In a micro servo this part turns the horn. Datum: underside of its wheel, on its axis, z up, mm.

A 7-tooth acetal pinion drives it from −x: module 0.4, 25°, shift +0.3, 3.76 over the tips, nominal centres 6.0, up to z 3.9. The reduction is 3.3:1. From below comes a 1.4 steel spindle ending at z 3.9; its last 1.5 has a flat 0.5 from the axis, facing +x at mid-travel. It is lower bearing and position sensor, so the flat may have no play. The cover has a 5.0 bore from z 4.0 to 5.85. Round it is a track, radius 3.35–4.95, up to z 4.95, with stops ±117.5° from +x; travel ends at ±95°. The horn takes a 21-tooth spline, 4.8 over 4.3, z 6.55 to 8.95, and a 2 mm thread-forming screw.

Stall: 0.157 N·m, 35 N sideways at z 10. Two million yearly.

Wheel, journal, spline and stop are one acetal moulding, so no joint has to carry the 0.157 N·m. At a pitch radius of 4.6 mm the teeth take 34 N. With a 3.9 mm face, module 0.4 and a form factor of about 0.37 that is 59 MPa, against a yield near 65.

The journal is 4.9 mm, 0.1 under its bore. The stop tab is 45° wide, so it meets the stops at 117.5 − 22.5 = 95°.

The spindle's socket has two zones. First comes a close round seat, 2.65 mm deep, which takes the bending. Beyond it lies a D, where two small ribs are crushed by 0.04 mm on the flat and leave no play. The socket ends 0.25 mm past the spindle.

From the top, a 1.7 mm pilot hole runs 4 mm deep for the horn screw. That leaves 0.8 mm of solid plastic between the two holes. The spline's top edge is tapered to start the horn.

CAD program (CadQuery, mm):

```python
"""Output gear. Origin: the middle of the wheel's underside."""

from math import acos, cos, degrees, pi, radians, sin, sqrt, tan
import cadquery as cq

UPPER_SEAM = 16.0
TOWER_TOP = 26.7
LEAD_IN = 0.15
BITE, CRUSH_RIB_D, RIB_PLAY = 0.04, 0.25, 0.02  # how far a crush rib bites; a ribbed bore is RIB_PLAY over its shaft
WHEEL_GAP = 0.25
STAGES = [(0.2, 9, 47, 20, 0.8, -1.26, 0.04, 2.4, 9.38),
          (0.25, 10, 38, 20, 0.6, -0.6, 0.06, 3.22, 9.8),
          (0.3, 8, 32, 20, 0.5, -0.5, 0.04, 3.25, 9.84),
          (0.4, 7, 23, 25, 0.3, -0.3, 0.04, 3.76, 9.7)]
CENTRES = [5.5, 6.0, 6.0, 6.0]  # of each stage
ROOT_GAP = 0.25  # in modules
A_FACE, B_FACE, C_FACE, OUTPUT_FACE = 0.9, 1.0, 2.0, 3.9
A_Z = UPPER_SEAM + 0.2
B_Z = A_Z + A_FACE + WHEEL_GAP
C_Z = B_Z + B_FACE + WHEEL_GAP
OUTPUT_Z = C_Z + C_FACE + WHEEL_GAP
SPLINE_D, SPLINE_ROOT, SPLINE_TEETH, SPLINE_TOP = 4.8, 4.3, 21, 29.8
JOURNAL_D = 4.9
PILOT_D, PILOT_DEPTH = 1.7, 4.0
STOP_R0 = 3.45
STOP_R1 = 4.8
STOP_HEIGHT = 0.95
STOP_ARC = 45
SPINDLE_D, SPINDLE_GRIP = 1.4, 3.9  # its length in the gear
SPINDLE_FLAT, FLAT_LENGTH = 0.5, 1.5  # from the axis; the flat lies deep in the gear, beyond the round seat that takes the bending
SPINDLE_FLOAT, CRUSH_RIB_PITCH = 0.25, 0.55  # room beyond each end of the flat
FIT = 0.1


def polar(radius, angle):
    return radius * cos(radians(angle)), radius * sin(radians(angle))


def sector(inner_r, outer_r, start, arc):
    middle, end = start + arc / 2, start + arc
    return (
        cq.Workplane("XY")
        .moveTo(*polar(inner_r, start))
        .lineTo(*polar(outer_r, start))
        .threePointArc(polar(outer_r, middle), polar(outer_r, end))
        .lineTo(*polar(inner_r, end))
        .threePointArc(polar(inner_r, middle), polar(inner_r, start))
        .close()
    )


def gear_outline(module, teeth, pressure_angle, shift, backlash, tip_r, root_r):
    """Involute teeth with round roots, one of them on +x."""
    angle, step = radians(pressure_angle), 360 / teeth
    base_r = module * teeth / 2 * cos(angle)
    foot_r = max(base_r, root_r + 0.3 * module)
    thickness = pi / 2 + 2 * shift * tan(angle) - backlash / module / 2
    flank = []
    for share in (0, 0.12, 0.35, 0.65, 1):
        radius = foot_r + share * (tip_r - foot_r)
        roll = acos(min(base_r / radius, 1))
        flank.append((radius, degrees(thickness / teeth + tan(angle) - angle - tan(roll) + roll)))
    foot_half = flank[0][1]
    outline = cq.Workplane("XY").moveTo(*polar(foot_r, -foot_half))
    for k in range(teeth):
        turn = k * step
        rising = [polar(radius, turn - half) for radius, half in flank]
        falling = [polar(radius, turn + half) for radius, half in flank]
        outline = (
            outline.spline(rising[1:], includeCurrent=True)
            .threePointArc(polar(tip_r, turn), falling[-1])
            .spline(falling[-2::-1], includeCurrent=True)
            .threePointArc(polar(root_r, turn + step / 2), polar(foot_r, turn + step - foot_half))
        )
    return outline.close()


def wheel_outline(stage):
    module, _, teeth, angle, _, shift, backlash, pinion_d, wheel_d = STAGES[stage]
    return gear_outline(module, teeth, angle, shift, backlash, wheel_d / 2, CENTRES[stage] - pinion_d / 2 - ROOT_GAP * module)


def spline_outline():
    """The 21-tooth serration, with flat crests and roots."""
    step, crest, root = 360 / SPLINE_TEETH, SPLINE_D / 2, SPLINE_ROOT / 2
    tooth = ((root, -0.4), (crest, -0.12), (crest, 0.12), (root, 0.4))
    points = [polar(radius, (k + share) * step) for k in range(SPLINE_TEETH) for radius, share in tooth]
    return cq.Workplane("XY").polyline(points).close()


def spindle_flat_outline(play=0.0):
    """The D section by which the output gear turns the potentiometer."""
    radius, flat = (SPINDLE_D + play) / 2, SPINDLE_FLAT + play / 2
    half = sqrt(radius**2 - flat**2)
    return cq.Workplane("XY").moveTo(flat, -half).lineTo(flat, half).threePointArc((-radius, 0), (flat, -half)).close()


shoulder, top = TOWER_TOP - OUTPUT_Z, SPLINE_TOP - OUTPUT_Z

# Spline, with a lead-in for the horn
lead_in = cq.Solid.makeCone(SPLINE_ROOT / 2 + top, SPLINE_ROOT / 2 - FIT, top + FIT, pnt=cq.Vector(0, 0, -FIT))
spline = spline_outline().extrude(top - shoulder).translate((0, 0, shoulder)).intersect(cq.Workplane(obj=lead_in))

# Wheel, journal and stop tab
gear = (
    wheel_outline(3).extrude(OUTPUT_FACE)
    .union(cq.Workplane("XY").circle(JOURNAL_D / 2).extrude(shoulder))
    .union(spline)
    .union(sector(STOP_R0, STOP_R1, -STOP_ARC / 2, STOP_ARC).extrude(STOP_HEIGHT).translate((0, 0, OUTPUT_FACE)))
)
gear = (
    gear.faces(">Z").workplane(origin=(0, 0, top))
    .cskHole(PILOT_D, PILOT_D + 2 * LEAD_IN, 82, PILOT_DEPTH)
)

# Socket for the spindle: a round seat, then a D in which two crush ribs on the flat leave no play
seat = SPINDLE_GRIP - FLAT_LENGTH + SPINDLE_FLOAT
ribs = (
    cq.Workplane("XY", origin=(SPINDLE_FLAT - BITE + CRUSH_RIB_D / 2, 0, 0))
    .rarray(1, CRUSH_RIB_PITCH, 1, 2)
    .circle(CRUSH_RIB_D / 2)
    .extrude(FLAT_LENGTH)
)
socket = spindle_flat_outline(RIB_PLAY).extrude(FLAT_LENGTH).cut(ribs).translate((0, 0, seat))
gear = (
    gear.cut(cq.Workplane("XY").circle((SPINDLE_D + RIB_PLAY) / 2).extrude(seat))
    .cut(socket)
    .cut(cq.Workplane(obj=cq.Solid.makeCone(SPINDLE_D / 2 + LEAD_IN, 0, SPINDLE_D / 2 + LEAD_IN)))
)

result = gear
```
